A servo turns a robot's camera head through a pair of equal gears, and this one sits on the servo; 100 a year. It meshes at 24 mm centres with a brass wheel of module 1, 24 teeth and 9 mm width, which lies 3.2 to 12.2 mm above the servo horn's face. A 30 mm clamp collar on the wheel's hub starts 13.2 mm above that face. The horn is 18 mm across, with a central recess 6 mm wide and 2 deep and three M2.5 threads on an 11 mm circle. A plate with a 20 mm hole surrounds the horn, and screw heads on it stand up to 2.4 mm above the horn's face, 13.6 mm from the axis. The servo slips at 5 N m, and the camera should have little free play.

Equal gears at 24 mm centres mean 24 teeth of module 1. It is turned and hobbed from C45, which runs well against the brass wheel. At 5 N m the teeth carry 417 N, about 137 MPa at the root over 9 mm of width.

An 18 mm hub, 3.2 long, lifts the teeth level with the wheel. They reach 13 mm from the axis, so they pass over the plate's screw heads, 0.8 mm clear. The hub itself goes through the plate's hole with 1 mm all round.

Free play comes from the mesh and from runout. Each tooth is cut 0.02 mm thin, and a 5.99 mm pilot, 1.7 long, centres the gear in the horn's recess without touching its floor.

Three 2.9 mm holes run right through, so M2.5 screws clamp it from the toothed end. Their heads lie inside the tooth roots. They stand 1.4 mm high and so rise past the underside of the wheel's collar, but they reach only 7.9 mm from the axis, and the collar stays 9 mm away. The gear is blackened.

The part in build123d (millimetres):

```python
"""Pan pinion. z = 0 is the underside of the teeth, and the horn's face lies at z = -3.2.

GEAR_Z and SERVO_PLATE_Z are heights from the top of the robot's roof, under which the gears hang.
"""

import math
from build123d import *

SHELL_WALL = 3.2
MODULE, GEAR_TEETH, GEAR_W, BACKLASH, GEAR_Z = 1, 24, 9, 0.02, -31  # the pair has 0.04 of backlash, 0.2 degrees of pan
SUPPORT_T = 5
SERVO_PLATE_T = 3
SERVO_POST = 25
HORN_D = 18
HORN_T = 2
HORN_PCD = 11
HORN_PILOT = (6, 2)  # a recess in the horn centres the pinion
FREE = {2.5: 2.9, 3: 3.4, 4: 4.5, 5: 5.5, 6: 6.6, 8: 9, 10: 11, 14: 14.5}  # clearance holes
SIDES = (-1, 1)


def polar(r, degrees):
    return r * math.cos(math.radians(degrees)), r * math.sin(math.radians(degrees))


def half_section(*corners):
    """To revolve about z. Each corner is diameter, z and perhaps a chamfer."""
    spots, points = [Vector(c[0] / 2, c[1]) for c in corners], []
    for k, (corner, spot) in enumerate(zip(corners, spots)):
        near = spots[k - 1], spots[(k + 1) % len(spots)]
        points += [spot + (n - spot).normalized() * corner[2] for n in near] if len(corner) > 2 else [spot]
    with BuildSketch(Plane.XZ) as half:
        Polygon(*points, align=None)
    return half.sketch


HORN_HOLES = [polar(HORN_PCD / 2, 90 + 120 * k) for k in range(3)]


def gear_outline():
    """Involute teeth of 20 degrees, one of them on +x."""
    pitch = MODULE * GEAR_TEETH / 2
    base, tip, root = polar(pitch, 20)[0], pitch + MODULE, pitch - 1.25 * MODULE
    involute = lambda r: math.tan(a := math.acos(min(base / r, 1))) - a
    half = lambda r: math.degrees((math.pi * MODULE / 2 - BACKLASH) / (2 * pitch) + involute(pitch) - involute(r))
    radii = [base + (tip - base) * k / 4 for k in range(5)]
    with BuildSketch() as outline:
        with BuildLine():
            for at in (360 * k / GEAR_TEETH for k in range(GEAR_TEETH)):
                for s in SIDES:
                    Line(polar(root, at + s * half(base)), polar(base, at + s * half(base)))
                    Spline(*[polar(r, at + s * half(r)) for r in radii])
                ThreePointArc(*[polar(tip, at + s * half(tip)) for s in (-1, 0, 1)])
                ThreePointArc(*[polar(root, at + a) for a in (half(base), 180 / GEAR_TEETH, 360 / GEAR_TEETH - half(base))])
        make_face()
    return outline.sketch


SERVO_PLATE_Z = -SHELL_WALL - SUPPORT_T - SERVO_POST - SERVO_PLATE_T  # its underside
PINION_HUB = GEAR_Z - SERVO_PLATE_Z - HORN_T

pilot, tip = HORN_PILOT[0] - 0.01, 0.3 - PINION_HUB - HORN_PILOT[1]
with BuildPart() as gear:
    extrude(gear_outline(), GEAR_W)
    revolve(half_section((0, 0), (HORN_D, 0), (HORN_D, -PINION_HUB), (pilot, -PINION_HUB), (pilot, tip, 0.3), (0, tip)), Axis.Z)
    with Locations(*HORN_HOLES):
        Hole(FREE[2.5] / 2)

result = gear.part
```
